A window cleaning robot is carried by a hump along its top. Each flank has a window that needs a lining for the fingers. Datum: robot's middle on the glass; x outward, y along the hump, z off the glass.

- Window: corners at y = ±53, z = 60.2 and y = ±62, z = 68.5, rounded 2.4 mm; arched top through z = 83. Its sides open outward by 0.7° from x = 25.6.
- Flank at mid-length: leans from x = 43.5 at z = 60 to x = 32 at z = 98, and curves outward toward both ends.
- Two ribs in the shell offer a stop at x = 25.6, y = ±30, above z = 75.
- A fan housing stands inside, at x = 23.
- Load: 30 N away from the glass, when someone pulls the robot off with its suction still on.
- The lining is visible, and closes the shell.
- 120,000 a year.

Fingers need a ledge to pull on, and nothing may reach the fan housing. A closed pocket does both. It is injection moulded in ABS, which cements well into the shell.

The back lies at x = 25.6, on the two ribs. With a 1.3 mm floor, the upper ledge is about 10 mm deep. If 30 N acts at its full depth over 80 mm of fingers, the bending stress is 300 / (80 x 1.3² / 6) = 13 MPa, low for ABS. The pull presses the pocket's top against the window's edge, so the cement isn't loaded alone.

The outline is 0.1 mm smaller than the window all round, and widens outward by the same 0.7°. That taper lets a plain plug form the pocket, and lets the piece slide in from outside until it stops. The rim follows the leaning, curved flank. The sprue sits on the hidden back.

CAD program (FreeCAD, mm):

```python
"""Grip. A finger pocket that lines a window in the hump's flank; its rim follows the flank."""

import math
import FreeCAD as App
import Part
from FreeCAD import Vector

HALF = 120
DECK_Z, DECK_R = 63, 325
HUMP_STEP, HUMP_RISE = 15, [37, 35.8, 31.4, 24.2, 17.8, 12.4, 7, 2, 0.1, 0.1]  # over the deck, from the middle outward
SHOULDER_X, SHOULDER_R, FOOT_X, FOOT_R, BLEND = 32, 300, 43.5, 280, 5  # the waist of the hump, seen from above
GRIP_LOW = (53, 60.2)
GRIP_TIP = (60, 68.5)
GRIP_TOP = 83
GRIP_BACK = 25.6
GRIP_WALL = 1.3
GRIP_DRAFT = 0.7
GRIP_FILLET = 2.4


def prism(inset, z0, z1, draft):
    """Extrudes the grip's outline from z0, where it has its size, to z1; it narrows on the way."""
    narrowing = (z1 - z0) * math.tan(math.radians(draft))
    return Part.makeLoft([grip_outline(inset, z0), grip_outline(inset + narrowing, z1)], True, True)


GRIP_PLACE = App.Placement(Vector(0, 0, 0), App.Rotation(Vector(1, 1, 1), 120))  # x along the hump, y up, z out of the flank


def deck(x):
    return DECK_Z - x * x / (2 * DECK_R)


def bezier(*poles):
    curve = Part.BezierCurve()
    curve.setPoles(list(poles))
    return curve.toShape()


def line(a, b):
    return Part.LineSegment(a, b).toShape()


def arch(a, b):
    """The deck's curve between two points across the robot."""
    mid = (a + b) * 0.5
    return bezier(a, mid + Vector(0, 0, (b.x - a.x) ** 2 / (4 * DECK_R)), b)


def hump_section(y, rise, slope, wall, lift):
    """Across the robot at y: deck, foot, flank, shoulder and crown, set in by wall."""
    shoulder_x, foot_x = SHOULDER_X + y * y / (2 * SHOULDER_R), FOOT_X + y * y / (2 * FOOT_R)
    inward = wall * math.tan(math.atan2(rise, foot_x - shoulder_x) / 2)
    shoulder_x, foot_x = shoulder_x - inward, foot_x - inward
    top, low = rise - wall * math.hypot(1, slope) + lift, -1.03 * wall + lift
    sides = []
    for s in (-1, 1):
        crown, shoulder, foot, flat, edge = [
            Vector(s * x, y, deck(x) + z)
            for x, z in ((shoulder_x - BLEND, top), (shoulder_x, top), (foot_x, low), (foot_x + BLEND, low), (HALF + 8, low))
        ]
        upper, lower = shoulder + (foot - shoulder) * 0.28, shoulder + (foot - shoulder) * 0.75
        base = Vector(edge.x, y, 0)
        sides.append((crown, base, [
            bezier(crown, shoulder, upper),
            line(upper, lower),
            bezier(lower, foot, flat),
            arch(flat, edge),
            line(edge, base),
        ]))
    (left, left_base, left_edges), (right, right_base, right_edges) = sides
    return Part.Wire([arch(left, right)] + right_edges + [line(right_base, left_base)] + left_edges[::-1])


def under_roof(wall=0.0, lift=0.0):
    """All that lies under the deck and the hump."""
    rises = HUMP_RISE[:0:-1] + HUMP_RISE
    slopes = [(b - a) / (2 * HUMP_STEP) for a, b in zip(rises[:1] + rises, rises[1:] + rises[-1:])]
    first = -HUMP_STEP * (len(HUMP_RISE) - 1)
    sections = [hump_section(first + k * HUMP_STEP, rise, slope, wall, lift) for k, (rise, slope) in enumerate(zip(rises, slopes))]
    return Part.makeLoft(sections, True, False, False, 8)


def grip_outline(inset, z):
    # the top arc runs through both tips and the top
    tip_x, height = GRIP_TIP[0] + 2, GRIP_TOP - GRIP_TIP[1]
    top_r = (tip_x ** 2 + height ** 2) / (2 * height)
    centre = Vector(0, GRIP_TOP - top_r, z)

    # centres of the corner fillets on the right
    slant = math.atan2(GRIP_TIP[1] - GRIP_LOW[1], tip_x - GRIP_LOW[0])
    along = Vector(math.cos(slant), math.sin(slant), 0)
    low = Vector(GRIP_LOW[0] - GRIP_FILLET * math.tan(slant / 2), GRIP_LOW[1] + GRIP_FILLET, z)
    p = low - centre
    reach = -p.dot(along) + math.sqrt(p.dot(along) ** 2 - p.dot(p) + (top_r - GRIP_FILLET) ** 2)
    tip = low + along * reach

    r = GRIP_FILLET - inset
    down = Vector(0, -1, 0)
    out = Vector(math.sin(slant), -math.cos(slant), 0)
    up = (tip - centre).normalize()
    right = [
        low + down * r,
        low + (down + out).normalize() * r,
        low + out * r,
        tip + out * r,
        tip + (out + up).normalize() * r,
        tip + up * r,
    ]
    left = [Vector(-v.x, v.y, v.z) for v in right]
    return Part.Wire([
        line(left[0], right[0]),
        Part.Arc(right[0], right[1], right[2]).toShape(),
        line(right[2], right[3]),
        Part.Arc(right[3], right[4], right[5]).toShape(),
        Part.Arc(right[5], Vector(0, GRIP_TOP - inset, z), left[5]).toShape(),
        Part.Arc(left[5], left[4], left[3]).toShape(),
        line(left[3], left[2]),
        Part.Arc(left[2], left[1], left[0]).toShape(),
    ])


def grip_block(reach):
    return prism(0.1, GRIP_BACK, reach, -GRIP_DRAFT)


roof = under_roof(0.0, 0.3).transformed(GRIP_PLACE.inverse().toMatrix())
lip = Part.makeBox(150, 2.8, 40, Vector(-75, GRIP_LOW[1] - 2, FOOT_X + 3 - 20))
lip = lip.cut(Part.makeCylinder(FOOT_R, 2.8, Vector(0, GRIP_LOW[1] - 2, FOOT_X + 3 + FOOT_R), Vector(0, 1, 0)))
flank = roof.fuse(lip)

grip = grip_block(60)
grip = grip.cut(prism(GRIP_WALL + 0.1, GRIP_BACK + GRIP_WALL, 62, -GRIP_DRAFT))
grip = grip.common(flank).removeSplitter()

result = grip
Part.show(result)
```
